This housing covers a sweeping robot's roller brush, 100 mm across, and joins the two deck arms, which stand 444 mm apart. From the brush axis (rearward and up positive), each arm is held by three M5 screws at (-48.5, 50.5), (48.5, 50.5) and (48.5, -36). A dirt tray sits at 60 on a 2 mm gasket, with its 108 x 22 inlet centred at -8. A rubber strip with a 4 mm bead and 1.5 mm blade hangs at (57.5, -37), and a rubber flap needs a 12 mm bonding land in front. A lift bracket, its foot 32 mm long fore and aft, bolts on top with two M4 screws at 34, 98 and 116 mm right of centre as seen from the front; it is pulled with up to 400 N, the lift actuator's peak, 97 mm above the top. The tray's cover takes two M4 screws at the rear, 36 up, 165 left and 35 right. Make 300 a year.

Nearly everything asked for runs the full length, so one extruded section provides it: 3 mm walls, a 5 mm top, three 10 mm screw ports, the groove for the strip's bead and the land for the flap. Bent sheet would need blocks and a groove added. The year's need is 133 m of 6063-T6.

The walls stay 3 mm clear of the bristles. The front wall ends 19 mm below the axis in a land that leans back 15 degrees, leaving the mouth open to litter; the rear wall runs down to 41 mm.

After sawing, the suction port is milled through the top, the ports are tapped M5 to 14 mm at both ends, and the M4 holes are drilled.

The lift bracket is the hard load. 400 N × 97 / 16 puts about 2,400 N on its two screws, 9.5 mm from the rear port's block. Taking 58 mm of wall, that would be about 265 MPa in a 3 mm top, well above the alloy's yield of 170 MPa: it would bend if the deck jams while it is lifted. So the top is 5 mm thick, which brings the stress down to about 95 MPa. The extra 2 mm lie inside and still leave the bristles 3 mm. The bracket's designer is asked for M4 x 20 screws, as M4 x 16 would end flush with their lock nuts.

CAD program (build123d, mm):

```python
"""Roller housing."""

import math
from build123d import *

def cos(degrees):
    return math.cos(math.radians(degrees))


def sin(degrees):
    return math.sin(math.radians(degrees))


def tan(degrees):
    return math.tan(math.radians(degrees))


CLEAR = {3: 3.4, 4: 4.5, 5: 5.5, 6: 6.6, 8: 9}  # ISO 273 clearance holes
TAP_DRILL = {3: 2.5, 4: 3.3, 5: 4.2, 6: 5, 8: 6.8}
ROLLER_Y = -300
DECK_HALF = 222
TUNNEL_R, TUNNEL_WALL, TUNNEL_TOP, TUNNEL_LOW = 53, 3, 58, -41  # the roller housing, about the roller's axis
TUNNEL_ROOF = 5  # thickness of its top, which takes the lift bracket's pull
TUNNEL_PORTS, PORT_TAP = [(-48.5, 50.5), (48.5, 50.5), (48.5, -36)], 14
SUCTION_X, SUCTION_Y, SUCTION_W, SUCTION_L, SUCTION_R = 0, -8, 108, 22, 8  # the port in its top
STRIP, STRIP_BEAD, STRIP_T, STRIP_L, STRIP_PLAY = (57.5, -37), 4, 1.5, 11, 0.3  # the rubber strip behind the brush
FLAP_LAND = 12
FLAP_LEAN = 15
DECK_BOLT_Y = -266
HORN_BOLT_XS = (98, 116)
COVER_BOLTS = 200
COVER_BOLT_Z = -22
TRAY_X = -65


def pair_of(pitch, centre=(0, 0)):
    return [(centre[0] + i * pitch / 2, centre[1]) for i in (-1, 1)]


def holes(*patterns):
    """A sketch of round holes; each pattern is a diameter and its places."""
    with BuildSketch() as sketch:
        for d, places in patterns:
            with Locations(*places):
                Circle(d / 2)
    return sketch.sketch


def strip_section(play=0):
    with BuildSketch() as sketch:
        Circle((STRIP_BEAD + play) / 2)
        Rectangle(STRIP_T + play, STRIP_L, align=(Align.CENTER, Align.MAX))
    return sketch.sketch


def on_land(r, down):
    """A point (y, z) on the flat that the housing's front wall ends in; the flat touches a circle of radius r about the roller."""
    return down * sin(FLAP_LEAN) - r, -r * tan(FLAP_LEAN / 2) - down * cos(FLAP_LEAN)


def roller_housing_section():
    outer, inner, groove = TUNNEL_R + TUNNEL_WALL, TUNNEL_R, strip_section(STRIP_PLAY)
    with BuildSketch() as sketch:
        with BuildLine():
            for r, top in ((outer, TUNNEL_TOP), (inner, TUNNEL_TOP - TUNNEL_ROOF)):
                Polyline((r, TUNNEL_LOW), (r, top), (-r, top), on_land(r, 0), on_land(r, FLAP_LAND))
            Line((outer, TUNNEL_LOW), (inner, TUNNEL_LOW))
            Line(on_land(outer, FLAP_LAND), on_land(inner, FLAP_LAND))
        make_face()
        with Locations(*TUNNEL_PORTS):
            RectangleRounded(10, 10, 1.5)
            Circle(TAP_DRILL[5] / 2, mode=Mode.SUBTRACT)
        with Locations(STRIP):
            RectangleRounded(2 * STRIP_BEAD, 2 * STRIP_BEAD, 1.5)
            add(groove, mode=Mode.SUBTRACT)
    return sketch.sketch


with BuildPart() as part:
    with BuildSketch(Plane.YZ):
        add(roller_housing_section())
    extrude(amount=DECK_HALF, both=True)
    with BuildSketch(Plane.YZ.offset(-DECK_HALF), Plane.YZ.offset(DECK_HALF)):
        add(holes((5, TUNNEL_PORTS)))  # M5
    extrude(amount=PORT_TAP, both=True, mode=Mode.SUBTRACT)
    with BuildSketch(Plane.XY.offset(TUNNEL_TOP)):
        with Locations((SUCTION_X, SUCTION_Y)):
            RectangleRounded(SUCTION_W, SUCTION_L, SUCTION_R)
        add(holes((CLEAR[4], [(x, DECK_BOLT_Y - ROLLER_Y) for x in HORN_BOLT_XS])))
    extrude(amount=-TUNNEL_ROOF, mode=Mode.SUBTRACT)
    with BuildSketch(Plane.XZ.offset(-TUNNEL_R)):
        add(holes((CLEAR[4], pair_of(COVER_BOLTS, (TRAY_X, TUNNEL_TOP + COVER_BOLT_Z)))))
    extrude(amount=-TUNNEL_WALL, mode=Mode.SUBTRACT)

result = part.part
```
